- The roof of a small quadcopter's equipment bay: the battery pack rides on it and the video transmitter hangs below.
- Measured from the aircraft's centre, x left and y aft:
  - six columns, 3.5 mm across with M2 threads, at (±13.5, −52), (±10, −24.5) and (±7.3, 40);
  - transmitter threads, M2, at (±10, ±10);
  - a rubber battery pad, 2 mm thick and up to 21.6 mm wide, taped on top between y −24.3 and 35.6; six slots run through pad and plate alike;
  - two side plates, each with an upright tab 12 × 2 × 1.5 mm at (±10.6, −42.6);
  - a pack strap up to 12 mm wide and 3 mm thick at y −32.7;
  - two battery leads, 2.9 mm thick and side by side, rising on the centre line between y 39 and 43.
- In a full-thrust climb, pack, action camera and transmitter press down with 7 N.
- Outdoor use. Mass matters.
- 1,000 a year.

The longest span is 64.5 mm, between the middle and rear columns. With all 7 N at its middle the moment is 7 × 64.5 / 4 = 113 N·mm. At the waist, between the slots, 15 mm of width is left; at 1.5 mm thick that makes 5.6 mm³ and 20 MPa. In 7075-T6 that is little, so the slots can take out weight.

I mill the plate flat, with inside corners rounded to 0.8 mm or more for a small cutter, apart from the smaller reliefs in the side plates' slots. It is 99 mm long and 33 mm wide at the nose, and narrower elsewhere. The strap has a 12.6 × 3.6 mm slot. At the tail a notch 6.8 mm wide takes both leads, and it is open at the rear, so the plate can be lifted off with the leads still soldered. The outer top edge has a 0.3 mm chamfer.

The part in build123d (millimetres):

```python
"""Top plate."""

from build123d import *

TOP_T = 1.5
FRONT_COLUMN, MID_COLUMN, REAR_COLUMN = (13.5, -52), (10, -24.5), (7.3, 40)
COLUMNS = [(side * x, y) for x, y in (FRONT_COLUMN, MID_COLUMN, REAR_COLUMN) for side in (1, -1)]
M2_CLEAR = 2.2
NOSE = [(6.5, -52, 1.5), (9.5, -55.7, 1.2), (15.3, -55.7, 1.2), (16.6, -54, 1.2), (16.6, -50, 1.5), (13.5, -46.5, 2)]
STACK_PATTERN = 20
STACK_HOLES = [(sx * STACK_PATTERN / 2, sy * STACK_PATTERN / 2) for sx in (1, -1) for sy in (1, -1)]
TOP_OUTLINE = NOSE + [(13.5, -9, 1.5), (10.7, -6, 1.5), (10.7, 5.5, 1.5), (13, 8, 1.5), (13, 26, 1.5), (10.7, 29, 1.5),
                      (10.7, 42, 1), (9.5, 43.2, 1), (3.4, 43.2, 0.8), (3.4, 35.6, 1.5)]
TOP_EDGE, VENT_X, VENT_W = 0.3, 5.7, 2.5
NOSE_VENTS_Y, LONG_VENTS_Y = (-47.3, -39), (-27.8, -13)
STRAP_SLOT, STRAP_SLOT_Y, STRAP_STEM_Y = (12.6, 3.6), -32.7, -27.5
KEEL_SLOTS_Y, KEEL_SLOT_W = [(-19.7, -5.7), (7.7, 28.7)], 2.3
WAIST_SLOT = [(3.8, -6.2, 0.8), (7, -3.6, 0.8), (7, 7.6, 0.8), (3.8, 5, 0.8)]
TAIL_SLOT = [(4.6, 12.6, 0.8), (8.6, 16.2, 0.8), (8.6, 22, 0.8), (7, 23.8, 0.8), (7, 32.2, 0.8), (4.6, 32.2, 0.8)]
SIDE_T, SIDE_X = 2, 10.6
TAB_Y, TAB_L, TAB_PLAY, TAB_RELIEF = -42.6, 12, 0.2, 1.1


def outline(corners):
    """A face through corners (x, y, radius)."""
    with BuildSketch() as sketch:
        Polygon(*[corner[:2] for corner in corners], align=None)
        for x, y, radius in corners:
            if radius:
                fillet(sketch.vertices().sort_by_distance((x, y, 0))[0], radius)
    face = sketch.face()
    return face if face.normal_at().Z > 0 else -face


def mirrored(half):
    return [(-x, y, radius) for x, y, radius in reversed(half)]


def sharp_corners(face):
    """The vertices at which the outlines of a face kink."""
    found = []
    for vertex in face.vertices():
        ways = [edge.tangent_at(end) for edge in face.edges() for end in (0, 1) if (edge @ end - Vector(vertex)).length < 1e-5]
        if abs(ways[0].dot(ways[1])) < 0.999:
            found.append(vertex)
    return found


def lengthwise_slot(x, span, width):
    return Pos(x, sum(span) / 2) * SlotOverall(span[1] - span[0], width, rotation=90, mode=Mode.PRIVATE)


def tab_slots():
    """The side plates' slots, with a relief in each corner."""
    with BuildSketch() as sketch:
        with Locations((SIDE_X, TAB_Y), (-SIDE_X, TAB_Y)):
            Rectangle(SIDE_T + TAB_PLAY, TAB_L + TAB_PLAY)
            with GridLocations(0, TAB_L + TAB_PLAY - TAB_RELIEF, 1, 2):
                SlotCenterToCenter(SIDE_T + TAB_PLAY, TAB_RELIEF)
    return sketch.sketch


def pad_slots():
    """The slots that run through battery pad and top plate alike."""
    return [*(lengthwise_slot(0, span, KEEL_SLOT_W) for span in KEEL_SLOTS_Y),
            *(outline(slot) for half in (WAIST_SLOT, TAIL_SLOT) for slot in (half, mirrored(half)))]


plan = outline(TOP_OUTLINE + mirrored(TOP_OUTLINE))
openings = [*pad_slots(), tab_slots(),
            *(lengthwise_slot(x, NOSE_VENTS_Y, VENT_W) for x in (-VENT_X, 0, VENT_X)),
            *(lengthwise_slot(x, LONG_VENTS_Y, VENT_W) for x in (-VENT_X, VENT_X))]
stem = lengthwise_slot(0, (STRAP_SLOT_Y, STRAP_STEM_Y), KEEL_SLOT_W)
with BuildPart() as plate:
    with BuildSketch() as sketch:
        add(plan)
        with Locations((0, STRAP_SLOT_Y)):
            RectangleRounded(*STRAP_SLOT, 0.8, mode=Mode.SUBTRACT)
        add(stem, mode=Mode.SUBTRACT)
        fillet(sharp_corners(sketch.face()), 0.8)
        add(openings, mode=Mode.SUBTRACT)
    extrude(amount=TOP_T)
    chamfer(plate.faces().sort_by(Axis.Z)[-1].outer_wire().edges(), TOP_EDGE)
    with Locations(COLUMNS + STACK_HOLES):
        Hole(M2_CLEAR / 2)

result = plate.part
```
